- This cover closes the front of a plate stacker that stands before a laboratory reader. Staff face it and may push on it with 50 N.
- Datum: x from the middle, y forward from the reader's face, z up from the bench.
- Below: a base plate from z 15 to 23, 350 mm wide, front edge at y 164.
- Above: a table from z 208 to 216, 350 mm wide. Its front edge is an arc, at y 176 in the middle and 169 at the ends.
- Both plates have M4 clearance holes at x = ±120, y 155.
- At each side a 3 mm sheet, x 175 to 178, ends at y 152.
- A trim strip stands on the table, its front at y 178.
- Inside, a shelf reaches y 148, two lift plates y 152 and a cable about y 160. Forward there is room to y 250.
- A badge, 72 x 45 x 0.5 mm, goes on the front.
- It is wiped with 70% ethanol. Needed: 200 a year, with no hard moulds.

Two plates, 185 mm apart, are the only things to hold on to, so the cover is a shell with four lugs that fit between them. Each lug is 11 mm high and has an M4 insert facing its plate. A push of 50 N in the middle puts about 12.5 N on each.

The front bows by 16 mm at the foot and 23 mm near the top, and also leans forward. Flat sheet will not take that shape, and 200 a year do not pay for a hard mould. I cast it in polyurethane under vacuum, in a silicone mould, and paint it. The walls are about 4 mm, but about 2.3 mm behind the badge.

From the trim the top falls forward at about 39°, so wiping liquid runs away from the joint in front. At the sides the edge is level behind y 172 and the joint lies open outside the trim, so drops can get in there and run down inside the wall. The table's opening leaves 0.4 mm at the sides and 0.5 mm in front. The side edges stop 0.6 mm before the sheets. A recess of 73 x 46 mm locates the badge.

The model, in FreeCAD:

```python
"""Stacker front. Here y runs toward the reader: the brief's y 155 is -155."""

import math

import FreeCAD as App
import Part
from FreeCAD import Vector

UP = Vector(0, 0, 1)
DOWN = Vector(0, 0, -1)
SIDES = (-1, 1)

SKIRT = 12
SKIN = 4
BADGE = (72, 45, 0.5)
FRONT_BADGE = App.Placement(Vector(0, -200.5, 159), App.Rotation(Vector(1, 0, 0), 92.7))
PLATE = 8
BASE_TOP = 23
STACKER_X = 179
DECK_X = 175
DECK_FRONT = -172
DECK_BOW = 7
SIDE_FRONT = -152
FRONT_ROWS = [(SKIRT, -186, 16), (114, -199, 22), (216, -204, 23)]  # height, nose, bow
TABLE_TOP = 216
FRONT_SCREWS = [(-120, -155), (120, -155)]


def block(x0, x1, y0, y1, z0, z1):
    return Part.makeBox(x1 - x0, y1 - y0, z1 - z0, Vector(x0, y0, z0))


def pockets(places):
    """Room for M4 inserts and the tips of their screws."""
    return [
        Part.makeCylinder(d / 2, depth, point, way)
        for point, way in places
        for d, depth in ((5, 6), (4.2, 7.5))
    ]


def bowed(half, rear, nose, bow, z, corner=0):
    """A wire at height z with straight sides whose front is an arc through y = nose."""

    def flip(p):
        return Vector(-p.x, p.y, p.z)

    side = front = Vector(half, nose + bow, z)
    if corner:
        # The corner's arc touches the side and the front arc
        radius = (half**2 + bow**2) / (2 * bow)
        centre = Vector(0, nose + radius, z)
        x = half - corner
        pivot = Vector(x, centre.y - math.sqrt((radius - corner) ** 2 - x**2), z)
        out = (pivot - centre) * (1 / (radius - corner))
        side = pivot + Vector(corner, 0, 0)
        front = centre + out * radius
        halfway = out + Vector(1, 0, 0)
        middle = pivot + halfway * (corner / halfway.Length)

    edges = [
        Part.LineSegment(flip(side), Vector(-half, rear, z)).toShape(),
        Part.LineSegment(Vector(-half, rear, z), Vector(half, rear, z)).toShape(),
        Part.LineSegment(Vector(half, rear, z), side).toShape(),
    ]
    if corner:
        edges.append(Part.Arc(side, middle, front).toShape())
    edges.append(Part.Arc(front, Vector(0, nose, z), flip(front)).toShape())
    if corner:
        edges.append(Part.Arc(flip(front), flip(middle), flip(side)).toShape())
    return Part.Wire(edges)


def badge_recess(place):
    width, height, depth = BADGE[0] + 1, BADGE[1] + 1, 4
    recess = Part.makeBox(width, height, depth, Vector(-width / 2, -height / 2, 0))
    corners = [e for e in recess.Edges if abs(e.Length - depth) < 1e-6]
    return recess.makeFillet(2.5, corners).transformed(place.toMatrix())


def front_inserts():
    return [(Vector(x, y, BASE_TOP), UP) for x, y in FRONT_SCREWS] + [
        (Vector(x, y, TABLE_TOP - PLATE), DOWN) for x, y in FRONT_SCREWS
    ]


def front_body(inset):
    """The bowed front; its top slopes away from the trim."""
    rows = [
        bowed(STACKER_X - inset * 0.9, -100, nose + inset, bow, z, 10 - inset)
        for z, nose, bow in FRONT_ROWS
    ]
    slope = [
        bowed(200, -90, DECK_FRONT - DECK_BOW - out + inset / 2, 9, z - inset)
        for z, out in ((0, 270), (TABLE_TOP, 0))
    ]
    body = Part.makeLoft(rows, True, False, False, 8)
    return body.common(Part.makeLoft(slope, True, True))


lugs = []
for x, y in FRONT_SCREWS:
    for z in (BASE_TOP, TABLE_TOP - PLATE - 11):
        lugs.append(block(x - 7, x + 7, -210, y + 7, z, z + 11))

front = front_body(0).cut(front_body(SKIN).cut(lugs))
for s in SIDES:
    front = front.cut(block(s * 180 - 10, s * 180 + 10, SIDE_FRONT - 0.6, 0, 0, 220))
deck = bowed(DECK_X + 0.4, 0, DECK_FRONT - DECK_BOW + 2.5, DECK_BOW, TABLE_TOP - PLATE, 4)
front = front.cut(Part.Face(deck).extrude(Vector(0, 0, 220 - (TABLE_TOP - PLATE))))
front = front.cut(badge_recess(FRONT_BADGE))
for pocket in pockets(front_inserts()):
    front = front.cut(pocket)

result = front.removeSplitter()
Part.show(result)
```
